Glass bottles hang by their necks between two steel jaws, and this strip is what presses on the necks just under their beads. It is bonded to a flat jaw face 1,280 mm long, in a gap 6 mm high between two sponge linings that are 6 mm thick. Up to twenty necks, each about 26 mm across there, stand at 61 mm pitch, and the jaw presses with 186 N in all. Under that load the jaw bows outward by 1.2 mm at its middle, measured against its ends, yet every neck should get the same squeeze. The glass may be wet and must not be scratched. The yearly need is 20.

186 N over twenty necks is about 9 N each, so the strip must give softly and evenly. I choose firm closed-cell polyurethane sponge, which doesn't soak up water, in 6 mm sheet set on edge: the sheet's thickness fills the 6 mm gap.

Its depth from the jaw is 8 mm at the ends, so it stands 2 mm proud of the linings and meets the neck first, under the bead. A bottle that slips then pulls its bead into the strip.

A straight strip would lose 1.2 mm of squeeze in the middle, where the jaw bows away. So the front edge is a shallow arc, 9.2 mm deep at mid-length. A laser cuts that arc as easily as a straight line, with no die, which suits 20 a year.

CAD program (CadQuery, mm):

```python
"""Pad rib. Of 6 mm sponge sheet, set on edge: y = 0 is bonded to the jaw, and the crowned edge meets the necks."""

import cadquery as cq

JAW_L = 1280
PAD_T = 6
RIB_W, RIB_CROWN = 8, 1.2  # the rib closes under the bead; it is deeper in the middle by the jaw's bow under load

rib = (
    cq.Workplane("XY")
    .moveTo(-JAW_L / 2, RIB_W)
    .lineTo(-JAW_L / 2, 0)
    .lineTo(JAW_L / 2, 0)
    .lineTo(JAW_L / 2, RIB_W)
    .threePointArc((0, RIB_W + RIB_CROWN), (-JAW_L / 2, RIB_W))
    .close()
    .extrude(PAD_T)
)

result = rib
```
